- Lower side cover of a sidewalk robot. It narrows the gap above the wheels and joins the lines of nose and tail.
- Datum: x from the middle plane, y along the robot (rear positive), z from the ground.
- It lies against a flat ASA side panel whose outer face is at x 234 and whose lower edge is at z 258.5. The panel runs from y -191 to 307.
- Body's outer surface: x 238.
- The tail's side creases at z 253 and runs in by 11 mm down to its lower edge at z 217. The nose's lower edge is at z 257.
- A tyre at y -16 reaches x 221 and can rise until its top is at z 247.
- Sun, rain, knocks from kerbs and shoes.
- 40 a year.

Between the panel at x 234 and the body's surface at 238 there is room for exactly 4 mm, so the skirt is a 4 mm sheet. I use ASA: it stands sunlight, and it grows with the panel to which it is bonded. Routing and one hot bend over a form need no mould. The sheet must not be laser cut: that melts the edges of ASA and gives off hydrogen cyanide.

The bend lies at z 253 with an inside radius of 6 mm. Below it the skirt leans in by 17°, to continue the tail's crease. With the tyre fully up, about 2.5 mm remains to the lower edge, so the skirt can't lean in much more.

The lower edge runs near z 217 along the wheels and sweeps up to 257 at the front to meet the nose. The upper edge is at z 292 and rises to 344 at the front. That gives a bonding strip at least 30 mm high above the panel's edge. The upper edge has a 3 mm bevel.

The part in build123d (millimetres):

```python
"""Left skirt."""

import math
from build123d import *

HALF_WIDTH = 238
NOSE_SEAM = -192
CHIN_Z = 257
TAIL_SEAM = 308
SKIRT_Z, SKIRT_KNEE, SKIRT_IN, SKIRT_T = 217, 253, 11, 4
SKIRT_TOP, SKIRT_NOSE_TOP = 292, 344
SKIRT_BEVEL = 3                            # along its upper edge
PANEL_GAP = 1
BEND = 1.5


def tan(angle):
    return math.tan(math.radians(angle))


def sin(angle):
    return math.sin(math.radians(angle))


def cos(angle):
    return math.cos(math.radians(angle))


def outline(*corners):
    """A face through corners (u, v) or (u, v, radius)."""
    area = sum(a[0] * b[1] - b[0] * a[1] for a, b in zip(corners, corners[1:] + corners[:1]))
    with BuildSketch() as face:
        Polygon(*[c[:2] for c in (corners if area > 0 else corners[::-1])], align=None)
        for u, v, radius in [c for c in corners if len(c) == 3 and c[2]]:
            fillet(face.vertices().sort_by_distance((u, v, 0))[0], radius)
    return face.sketch


def prism(face, plane, start, end):
    """The face drawn on a plane and extruded from start to end along its normal."""
    with BuildPart() as body:
        with BuildSketch(plane.offset(start)):
            add(face)
        extrude(amount=end - start, dir=plane.z_dir)
    return body.part


def block(x, y, z):
    """A box between the pairs x, y and z."""
    with BuildPart() as body:
        with Locations((sum(x) / 2, sum(y) / 2, sum(z) / 2)):
            Box(*(abs(b - a) for a, b in (x, y, z)))
    return body.part


def folded(path, t):
    """The section of a bent sheet: one face runs along the path, the other lies t to its left."""
    points = [Vector(*p) for p in path]
    lefts = [Vector(a.Y - b.Y, b.X - a.X).normalized() for a, b in zip(points, points[1:])]
    near, far = [], []
    for p, a, b in zip(points, lefts[:1] + lefts, lefts + lefts[-1:]):
        q, turn = p + (a + b) * (t / (1 + a.dot(b))), a.cross(b).Z
        radii = (0, 0) if abs(turn) < 1e-9 else (t * BEND + t, t * BEND)[::1 if turn > 0 else -1]
        near.append((p.X, p.Y, radii[0]))
        far.append((q.X, q.Y, radii[1]))
    return outline(*near, *far[::-1])


PANEL_Y = (NOSE_SEAM + PANEL_GAP, TAIL_SEAM - PANEL_GAP)


def skirt_blank():
    """The left skirt, cut and bent."""
    front, rear = PANEL_Y
    lean = math.degrees(math.atan2(SKIRT_IN, SKIRT_KNEE - SKIRT_Z))
    side = outline((front, CHIN_Z), (-158, CHIN_Z, 10), (-78, SKIRT_Z, 90), (rear, SKIRT_Z), (rear, SKIRT_TOP), (-58, SKIRT_TOP, 60), (-163, SKIRT_NOSE_TOP, 60), (front, SKIRT_NOSE_TOP))
    section = folded([(HALF_WIDTH - SKIRT_IN - 10 * tan(lean), SKIRT_Z - 10), (HALF_WIDTH, SKIRT_KNEE), (HALF_WIDTH, SKIRT_NOSE_TOP + 5)], SKIRT_T)
    foot = Plane((HALF_WIDTH, 0, SKIRT_KNEE), (0, 1, 0), (cos(lean), 0, -sin(lean)))
    with BuildPart() as skirt:
        add(prism(section, Plane.XZ, -rear, -front))
        upper = prism(side, Plane.YZ, 0, HALF_WIDTH + 5) & block((0, 300), (front, rear), (SKIRT_KNEE, 400))
        lower = prism(side.moved(Pos(0, -SKIRT_KNEE - 0.6)), foot, -10, 5) & block((0, 300), (front, rear), (0, SKIRT_KNEE))
        add(upper + lower, mode=Mode.INTERSECT)
    return skirt.part


def skirt_top(skirt):
    """The upper edges of its outer face."""
    face = skirt.faces().filter_by(Plane.YZ).sort_by(Axis.X)[-1]
    return [edge for edge in face.edges() if edge.bounding_box().min.Z > SKIRT_TOP - 1]


with BuildPart() as skirt:
    add(skirt_blank())
    chamfer(skirt_top(skirt.part), SKIRT_BEVEL)

result = skirt.part
```
